This is the upper shell of a toy robot's pelvis. It meets a lower shell on the plane z = 0. Datum: middle of the hip axis; x across, y rearward, z up.

- Hips: 9 mm journals on the x axis. Inside, 14 mm discs with 0.85 mm chamfers bear outward at x = ±7.4. A spring holds each 1.7 mm too far out as they go in from below. The thighs begin at x = ±9.2.
- Two pawls slide along x; their 3 mm wide ears reach z = 7.8.
- Hip stop: 165 N on the plane y = 0, at z = 7.2 to 11.
- Waist: 17.4 mm collar with its back at y = −16, then a 10 mm journal along y to −13.4, then a 13.4 mm flange to −11.4, backed by a 7 × 2 mm O-ring to be squeezed by a fifth. Sideways moment 2.4 N m.
- Armour flap: 2 mm pin along x at y = −5.5, z = 13, between knuckles 10.4 mm apart. Shut, it rests on this shell at z = 13. It must hold its angle.
- A frame 18.4 mm wide inside, with its roof at z = 9.1, slides over the front, back to y = −11.
- 50,000 a year.

Hips and waist both have their axes on the seam, so each bearing is half a bore in this shell and the hips are pressed in from below. I mould it in ABS with 1.6 mm walls, drawn along z.

Ramps of 0.85 mm on the side walls add to the discs' chamfers and give the 1.7 mm that closes the spring. Two ribs form a 3.1 mm slot for the pawls' ears. The front rib runs on to the side walls, and its rear face is the hip stop.

The waist's bore is 10.2 mm. A 1.5 mm wall behind the flange leaves about 1.55 mm for the 2 mm ring. That wall stands on the front screw boss, at y = −6.8, so the screw ties down the place that is loaded. A second boss stands at y = 12.4.

Two lugs carry the flap's pin. The one at +x, bored 1.95 mm, grips it and the one at −x, at 2.1 mm, lets it through. One side pin in the mould forms both holes.

The part in build123d (millimetres):

```python
"""Pelvis upper."""

import math
from functools import cache
from build123d import *

WALL = 1.6
DRAFT, FINE_DRAFT, SHUT_DRAFT = 1, 0.5, 3  # walls; ribs and bosses; openings where steel shuts on steel
PLAY, LEAD_IN = 0.2, 0.4  # in a running fit; chamfer on a pivot's end
RING_GAP = 1.55
PILOT_D = 1.9
BOSS_D = 4.8
SEAT, SEAT_FLOOR = 2.5, 1.5  # how far below the seam a screw's head sits, and the thickness of the floor that it bears on
PIN_FRICTION_BORE, PIN_FREE_BORE = 1.95, 2.1  # the shank turns stiffly in the first, and passes through the second
SKIRT_PIVOT = (-5.5, 13)
BUTT_FRONT = -18.4
WAIST_T = 2.4
STEM_D = 10
STEM_L = 2.6
STEM_FLANGE_T = 2
PELVIS_HALF, PELVIS_FRONT, PELVIS_REAR, PELVIS_H = 9, -10.8, 17.5, 10
PELVIS = ([(-PELVIS_HALF, PELVIS_FRONT), (PELVIS_HALF, PELVIS_FRONT), (PELVIS_HALF, 4), (-PELVIS_HALF, 4)], PELVIS_H, [((0, PELVIS_FRONT, 8.4), (1, PELVIS_FRONT, 8.4), (0, -9.2, PELVIS_H))])
PELVIS_HUMP = ([(-PELVIS_HALF, -2.2), (PELVIS_HALF, -2.2), (PELVIS_HALF, 12), (6, PELVIS_REAR), (-6, PELVIS_REAR), (-PELVIS_HALF, 12)], SKIRT_PIVOT[1], [])  # the armour flap rests on it
SNOUT_FRONT, SNOUT_H = BUTT_FRONT + WAIST_T + PLAY, 8.8  # the waist's bearing, over which the frame slides
SNOUT = ([(-PELVIS_HALF, SNOUT_FRONT), (PELVIS_HALF, SNOUT_FRONT), (PELVIS_HALF, -6), (-PELVIS_HALF, -6)], SNOUT_H, [((0, SNOUT_FRONT, 8.2), (1, SNOUT_FRONT, 8.2), (0, SNOUT_FRONT + 0.6, SNOUT_H))])
PELVIS_SCREW, WAIST_SCREW, WAIST_SEAT, THRUST_HALF, THRUST_T = (0, 12.4), (0, -6.8), 8, 5.4, 1.5
PAWL_GUIDE_HALF, PAWL_GUIDE_T = 4.6, 2
SKIRT_LUG_X, SKIRT_LUG_R = (1, 5), 2.8
DISC_D = 12.4
PAWL_T = 1.55
EAR_W = 3
EAR_R = 7.8
EAR_PLAY = 0.1
SPRING_FITTED = 6.6
HIP_JOURNAL_D = 9
HIP_DISC_R = 7
HIP_RAMP = 0.85  # on each disc and each wall: together they close the free spring as the hips go in
SIDE, PLAN = Plane.YZ, Plane.XY
FAR = 400


def outline(corners, inset=0.0):
    """A face through corners (u, v) or (u, v, radius), drawn in by inset."""
    if sum(a[0] * b[1] - b[0] * a[1] for a, b in zip(corners, [*corners[1:], corners[0]])) < 0:
        corners = corners[::-1]
    points, turns = [Vector(*c[:2]) for c in corners], []
    for k, point in enumerate(points):
        u, v = (point - points[k - 1]).normalized(), (points[(k + 1) % len(points)] - point).normalized()
        point += Vector(-u.Y - v.Y, u.X + v.X) * (inset / (1 + u.dot(v)))
        angle = math.atan2(u.cross(v).Z, u.dot(v))
        radius = corners[k][2] - math.copysign(1, angle) * inset if len(corners[k]) > 2 else 0
        if radius < 0.4:
            turns.append([point])
        else:
            run, sag = radius * math.tan(abs(angle) / 2), radius / math.cos(angle / 2) - radius
            turns.append([point - u * run, point + (v - u).normalized() * sag, point + v * run])
    edges = []
    for turn, following in zip(turns, [*turns[1:], turns[0]]):
        if len(turn) == 3:
            edges.append(Edge.make_three_point_arc(*turn))
        if (following[0] - turn[-1]).length > 1e-6:
            edges.append(Edge.make_line(turn[-1], following[0]))
    return Face(Wire(edges))


def rectangle(u0, v0, u1, v1):
    return [(u0, v0), (u1, v0), (u1, v1), (u0, v1)]


def pulled(sketch, start, end, plane=SIDE, draft=DRAFT, inset=0.0):
    """An outline extruded between two heights over a plane; it narrows by the draft, or widens if that is negative."""
    face = sketch if isinstance(sketch, Face) else outline(sketch, inset)
    base, way = plane.offset(start), plane.z_dir * math.copysign(1, end - start)
    solid = Solid.extrude(base * face, way * abs(end - start))
    flanks = [f for f in solid.faces() if abs(f.normal_at().dot(way)) < 0.5]
    return solid.draft(flanks, Plane(base.origin, z_dir=way), draft) if draft else solid


def post(at, diameter, start, end, plane=SIDE, draft=FINE_DRAFT):
    """A round boss or hole of that diameter at its start."""
    base = Plane(plane.from_local_coords((*at, start)), x_dir=plane.x_dir, z_dir=plane.z_dir * math.copysign(1, end - start))
    length = abs(end - start)
    if not draft:
        return Solid.make_cylinder(diameter / 2, length, base)
    return Solid.make_cone(diameter / 2, diameter / 2 - length * math.tan(math.radians(draft)), length, base)


def across(section, y0, y1):
    """An outline (x, z) extruded along y."""
    return pulled(section, -y0, -y1, Plane.XZ, 0)


def rod(a, b, diameter):
    return Solid.make_cylinder(diameter / 2, (Vector(b) - Vector(a)).length, Plane(a, z_dir=Vector(b) - Vector(a)))


def beyond(plane):
    """All that lies on the positive side of a plane."""
    return Solid.make_box(2 * FAR, 2 * FAR, FAR, Plane(plane.from_local_coords((-FAR, -FAR, 0)), x_dir=plane.x_dir, z_dir=plane.z_dir))


def faceted(block, wall=0.0, plane=SIDE, start=0.0, draft=DRAFT):
    """A drafted extrusion with facets, each cut through three points; with a wall, the room inside it."""
    corners, height, facets = block
    solid = pulled(corners, start, height - wall, plane, draft, wall)
    for p, q, r in facets:
        normal = (Vector(q) - Vector(p)).cross(Vector(r) - Vector(p)).normalized()
        normal *= math.copysign(1, normal.dot(plane.z_dir))
        solid = solid.cut(beyond(Plane(Vector(p) - normal * wall, z_dir=normal)))
    return solid


def spun(corners, plane):
    """Half a turn of an outline (radius, y) about the y axis, on the positive side of a plane through that axis."""
    face = outline(corners) if plane is PLAN else outline(corners).rotate(Axis.Y, -90)
    return Solid.revolve(face, 180, Axis((0, 0, 0), (0, -1 if plane is PLAN else 1, 0)))


def joined(solids):
    solids = [s for shape in solids for s in shape.solids()]
    return Compound(solids[0].fuse(*solids[1:]).solids() if len(solids) > 1 else solids)


def shell(skins, rooms, inside=(), plane=SIDE):
    """A half shell: the skins less the rooms, in which bosses and ribs are left standing."""
    air = joined(rooms)
    if inside:
        air = Compound(air.cut(*inside).solids())
    proud = [s for feature in inside if plane.to_local_coords(feature).bounding_box().min.Z < -0.01 for s in feature.cut(beyond(plane)).solids()]
    return joined([joined(skins).cut(air), *proud])


def bosses(spots, top, seat=SEAT, plane=SIDE):
    """Screw bosses; their tips enter the other half and locate it."""
    return [post(at, BOSS_D, SEAT_FLOOR - seat, top, plane, -FINE_DRAFT) for at in spots]


def pilots(spots, depth, seat=SEAT, plane=SIDE):
    return [post(at, PILOT_D, SEAT_FLOOR - seat, depth, plane) for at in spots]


FLANGE_FRONT = BUTT_FRONT + WAIST_T + STEM_L
FLANGE_BACK = FLANGE_FRONT + STEM_FLANGE_T
HIP_TEETH_X, PELVIS_INSIDE = SPRING_FITTED / 2 + PAWL_T, PELVIS_HALF - WALL


def pelvis_openings():
    """Bearings of the hip blocks and of the waist."""
    bore, lean = (STEM_D + PLAY) / 2, math.tan(math.radians(SHUT_DRAFT))
    hips = [rod((side * (PELVIS_INSIDE - 0.5), 0, 0), (side * (PELVIS_HALF + 1), 0, 0), HIP_JOURNAL_D + 0.15).cut(beyond(Plane((side * (PELVIS_HALF + 0.4), 0, 0), z_dir=(side, 0, lean)))) for side in (1, -1)]
    waist = [(0, SNOUT_FRONT - 0.5), (bore + LEAD_IN, SNOUT_FRONT - 0.05), (bore, SNOUT_FRONT + LEAD_IN), (bore, FLANGE_FRONT + 0.5), (0, FLANGE_FRONT + 0.5)]
    return [*hips, spun(waist, PLAN)]


def pawl_guides(upper):
    """Two ribs make a slot, with a lead-in, for the pawls' ears. The front one runs on to the side walls, where a lug on each hip's disc meets it at one end of the swing."""
    foot, roof = DISC_D / 2 + 0.1, PELVIS_HUMP[1]
    lean, ribs = (roof - EAR_R) * math.tan(math.radians(FINE_DRAFT)), []
    for way in (1, -1):
        face = EAR_W / 2 + (EAR_PLAY if (way < 0) == upper else 0) + 0.005
        rib = [(face + LEAD_IN, foot), (face + 0.01, foot + LEAD_IN), (face - lean, roof), (face + PAWL_GUIDE_T + lean, roof), (face + PAWL_GUIDE_T, foot)]
        ribs.append(pulled([(way * y, z) for y, z in rib], -PAWL_GUIDE_HALF, PAWL_GUIDE_HALF, draft=0))
    for side in (1, -1):
        stop = [(PAWL_GUIDE_HALF - 1, -EAR_W / 2 - PAWL_GUIDE_T), (PELVIS_HALF, -EAR_W / 2 - PAWL_GUIDE_T), (PELVIS_HALF, -0.04), (HIP_TEETH_X + 0.2, -0.04), (HIP_TEETH_X + 0.2, -EAR_W / 2 - 0.3), (PAWL_GUIDE_HALF - 1, -EAR_W / 2 - 0.3)]
        ribs.append(pulled([(side * x, y) for x, y in stop], HIP_DISC_R + 0.15, roof, PLAN, -FINE_DRAFT))
    return ribs


def pelvis_half(upper, inside):
    blocks = [PELVIS, PELVIS_HUMP]
    bearing_room = pulled(rectangle(-PELVIS_INSIDE, FLANGE_FRONT - 0.1, PELVIS_INSIDE, SNOUT[0][2][1]), 0, SNOUT_H - WALL, PLAN)
    ramp = [(PELVIS_INSIDE - 0.2, 0), (PELVIS_INSIDE + HIP_RAMP, 0), (PELVIS_INSIDE - 0.2, HIP_RAMP + 0.2)]
    ramps = [across([(side * x, z) for x, z in ramp], -HIP_DISC_R - 0.3, HIP_DISC_R + 0.3) for side in (1, -1)]
    return shell([faceted(block, plane=PLAN) for block in (*blocks, SNOUT)], [*[faceted(block, WALL, PLAN) for block in blocks], bearing_room, *ramps, *pelvis_openings()], pawl_guides(upper) + inside, PLAN)


def skirt_pin_hole():
    """The pin passes through the lug at -x, and the one at +x grips it."""
    return joined([rod((-PELVIS_HALF - 3, *SKIRT_PIVOT), (0, *SKIRT_PIVOT), PIN_FREE_BORE), rod((0, *SKIRT_PIVOT), (SKIRT_LUG_X[1] + 0.5, *SKIRT_PIVOT), PIN_FRICTION_BORE)])


def thrust_wall():
    """On the front screw's boss: the waist's ring presses on it, and is led on to it by the chamfer."""
    face = FLANGE_BACK + RING_GAP + 0.05
    wall = pulled(rectangle(-THRUST_HALF, face, THRUST_HALF, face + THRUST_T), -THRUST_HALF, PELVIS_H, PLAN, -FINE_DRAFT)
    return wall.chamfer(0.6, None, [wall.edges().group_by(Axis.Z)[0].sort_by(Axis.Y)[0]])


@cache
def make_pelvis_upper():
    y, z = SKIRT_PIVOT
    lug = [(y - SKIRT_LUG_R - 0.3, PELVIS_H - 1), (y + SKIRT_LUG_R + 0.7, PELVIS_H - 1), (y + SKIRT_LUG_R + 0.7, z - 0.5), (y + SKIRT_LUG_R, z - 0.5), (y + SKIRT_LUG_R, z + SKIRT_LUG_R, 2.6), (y - SKIRT_LUG_R, z + SKIRT_LUG_R, 2.6)]
    with BuildPart() as half:
        add(pelvis_half(True, bosses([PELVIS_SCREW], PELVIS_HUMP[1], plane=PLAN) + bosses([WAIST_SCREW], PELVIS_H, WAIST_SEAT, PLAN) + [thrust_wall()]))
        for side in (1, -1):
            add(pulled(lug, side * SKIRT_LUG_X[0], side * SKIRT_LUG_X[1], draft=0) & pulled(rectangle(side * SKIRT_LUG_X[0], -12, side * SKIRT_LUG_X[1], 0), PELVIS_H - 1, 20, PLAN, FINE_DRAFT))
        add(skirt_pin_hole(), mode=Mode.SUBTRACT)
        add(pilots([PELVIS_SCREW], PELVIS_HUMP[1] - WALL, SEAT, PLAN) + pilots([WAIST_SCREW], PELVIS_H - WALL, WAIST_SEAT, PLAN), mode=Mode.SUBTRACT)
    return half.part


result = make_pelvis_upper()
```
